Joins two crossed pairs of legs to the axle of a running toy; one at each end, 400,000 a year. Distances along the axle from the toy's mid-plane, mm.
- Axle: hexagon, 3 across flats, ends at 26.5; a 1 mm cross hole at 25.2, through the same two flats at both ends, takes a spring pin 1 x 5; a clip on the axle, 6 across, reaches out to 19.9
- Gearbox: end face at 22.5, with a bore of 7.1 round the axle that hair must not enter
- Inner leg pair: floor from 24.5 to 27.2, its opening 7.7 across with two flats 5.5 apart
- Outer leg pair: bore of 4.3, with a ledge at 31.6 facing outward
- The buyer pushes the legs on by hand, without tools, and they must stay on
- Torque: up to 105 N·mm when a child holds one side

The buyer's push fit needs a plastic that springs, so the hub is moulded in acetal.

A 3.05 mm hexagon socket takes the torque from the axle. The spring pin only holds the hub on and sets its phase. The pin is 5 mm long and lies between flats 5.4 mm apart, so the inner legs cover both its ends once they are fitted. The same flats drive the legs: 105 N·mm is a couple of about 20 N across their 5.3 mm width.

A post 4.2 mm across, split by a 1.3 mm slot, passes through the outer pair and catches its ledge with two barbs. Each prong is about 4.4 mm long and closes by 0.35 mm in the bore, a strain near 4%, which acetal stands for a single snap.

Inboard, a 6.5 mm sleeve reaches into the gearbox's bore and leaves hair only a narrow, stepped gap.

The part in FreeCAD (millimetres):

```python
"""Hub. Pushed on the axle's hexagon and held by a cross pin, which goes in only with both hubs in phase. Its flats drive the legs and its split post snaps through them."""

import math
import FreeCAD as App
import Part
from FreeCAD import Vector

CUP_FROM = 24.5
CUP_FLOOR = 27.2
NECK_D, NECK_FROM = 9.4, 22.7
DRIVE_D, DRIVE_FLATS = 7.6, 5.4  # the hub's two flats take the inner pair only in phase with the other side's
HUB_PIN_X = 25.2
HUB_PIN_D = 1
SLEEVE_D = 6.5
POST_D = 4.2
BARB = 0.4
BARB_X = 31.8
POST_SLOT = 1.3


def polar(origin, length, angle):
    return origin[0] + length * math.cos(math.radians(angle)), origin[1] + length * math.sin(math.radians(angle))


AXLE = (0, 0)
AXLE_FLATS = 3
AXLE_LONG = 53
HEXAGON_PLAY = 0.05
HUB_X = 20


def turned(points):
    """A solid of revolution from its half section: place along the axis, radius."""
    corners = [Vector(along, r * 0.6, r * 0.8) for along, r in points]
    return Part.Face(Part.makePolygon(corners + corners[:1])).revolve(Vector(0, 0, 0), Vector(1, 0, 0), 360)


def drive(x0, x1):
    """The hub's drive: a round with two flats."""
    flats = Part.makeBox(x1 - x0, 2 * DRIVE_D, DRIVE_FLATS, Vector(x0, -DRIVE_D, -DRIVE_FLATS / 2))
    return turned([(x0, 0), (x0, DRIVE_D / 2), (x1, DRIVE_D / 2), (x1, 0)]).common(flats)


def hexagon(flats, x0, x1):
    corners = [Vector(x0, *polar(AXLE, flats / math.sqrt(3), a)) for a in range(0, 360, 60)]
    return Part.Face(Part.makePolygon(corners + corners[:1])).extrude(Vector(x1 - x0, 0, 0))


r, neck, sleeve, end = POST_D / 2, NECK_D / 2, SLEEVE_D / 2, AXLE_LONG / 2
barb = turned([(BARB_X, 0), (BARB_X, r - 0.05), (BARB_X + 0.4, r - 0.05), (BARB_X + 1.4, r - 0.8), (BARB_X + 1.4, 0)])
part = turned([(HUB_X, 0), (HUB_X, sleeve - 0.3), (HUB_X + 0.3, sleeve), (NECK_FROM, sleeve), (NECK_FROM, neck - 0.3), (NECK_FROM + 0.3, neck), (CUP_FROM, neck), (CUP_FROM, r), (BARB_X, r), (BARB_X, 0)])
top = CUP_FLOOR - 0.1
part = part.fuse(drive(CUP_FROM, top).common(turned([(CUP_FROM, 0), (CUP_FROM, neck + 1), (top - 1.5, neck + 0.1), (top, DRIVE_D / 2 - 0.5), (top, 0)]))).removeSplitter()
# Each barb is the post's own round, set off the way that its prong gives
for y in (BARB + 0.05, -BARB - 0.05):
    part = part.fuse(barb.translated(Vector(0, y, 0))).removeSplitter()
slot_from = CUP_FLOOR + 0.2
part = part.cut(Part.makeBox(BARB_X + 2 - slot_from, POST_SLOT, 2 * (r + 1), Vector(slot_from, -POST_SLOT / 2, -r - 1)))
part = part.cut(hexagon(AXLE_FLATS + HEXAGON_PLAY, HUB_X - 1, end))
part = part.cut(turned([(HUB_X - 0.1, 0), (HUB_X - 0.1, 2.1), (HUB_X + 0.6, 1.4), (HUB_X + 0.6, 0)]))
part = part.cut(Part.makeCylinder((HUB_PIN_D + 0.1) / 2, 2 * neck, Vector(HUB_PIN_X, 0, -neck)))

result = part.removeSplitter()
Part.show(result)
```
